- Moving part of a vacuum pump's inlet valve: incoming gas pushes it down, and at shutdown it closes upward.
- Datum: flat pad under the valve, on the valve's axis; z up, mm.
- Seat: faces down at z 24, round a 34 throat. A screen lies at z 29. The chamber below is 54 across.
- Pad: guide hole 6 × 26 deep on the axis, which breaks into the pump's bore, where vanes sweep, from 23.5 down; beside it two 20 mm gas holes, 33 apart.
- Spring: stands on the pad, 19 inside, 0.0105 N/mm, 34.4 long when free. It should just carry the disc at its seat.
- Rubber ring on top: 40 × 1.5, with a 7.7 hole, 3.4 g.
- Must open below 0.05 mbar even if it floats 0.3 high. Shut, it holds 1 bar.
- 1,500 a year.

Weight decides the material. Turned from aluminium 6061-T6 the disc weighs about 11 g, 14 g with its rubber. The spring carries that at 13.4 mm of squeeze, and a 0.3 mm error costs only 0.3 × 0.0105 / 908 = 3.5 Pa, or 0.035 mbar. At the same squeeze a steel disc would need a spring over twice as stiff and miss the 0.05.

The plate is 40 across and 1.5 thick. Held at the seat's edge under 1 bar it bears about 16 MPa. The rubber ring stretches over a 10 mm button, so it needs no glue.

Below, an 18.5 collar centres the spring and a 5.9 stem runs in the guide. A 9 mm boss meets the pad between the gas holes after 7 mm of travel. That opens π × 34 × 7 = 750 mm² at the seat, more than the 628 mm² of the two holes.

The part in CadQuery (millimetres):

```python
"""Valve disc, z up from the top of its plate, which lies 22.5 above the pad when the valve is shut."""

import cadquery as cq

CHAMBER_H = 24
DISC_D, DISC_T, DISC_BOSS, DISC_DROP, STEM_L, STEM_D = 40, 1.5, 9, 7, 36, 5.9
FACING_T, NECK_D, BUTTON_D, BUTTON_H = 1.5, 8, 10, 1.5
COLLAR_D, COLLAR_Z = 18.5, -3.5  # centres the spring
DISC_Z = CHAMBER_H - FACING_T
DISC_STOP = DISC_DROP - DISC_Z

result = (
    cq.Workplane("XY")
    .circle(DISC_D / 2).extrude(-DISC_T)
    .faces("<Z").workplane().circle(COLLAR_D / 2).extrude(-COLLAR_Z - DISC_T)
    .faces("<Z").workplane().circle(DISC_BOSS / 2).extrude(COLLAR_Z - DISC_STOP)
    .faces("<Z").workplane().circle(STEM_D / 2).extrude(STEM_L + DISC_STOP)
    .faces(">Z").workplane().circle(NECK_D / 2).extrude(FACING_T)
    .faces(">Z").workplane().circle(BUTTON_D / 2).extrude(BUTTON_H)  # the facing is stretched over this button
)
```
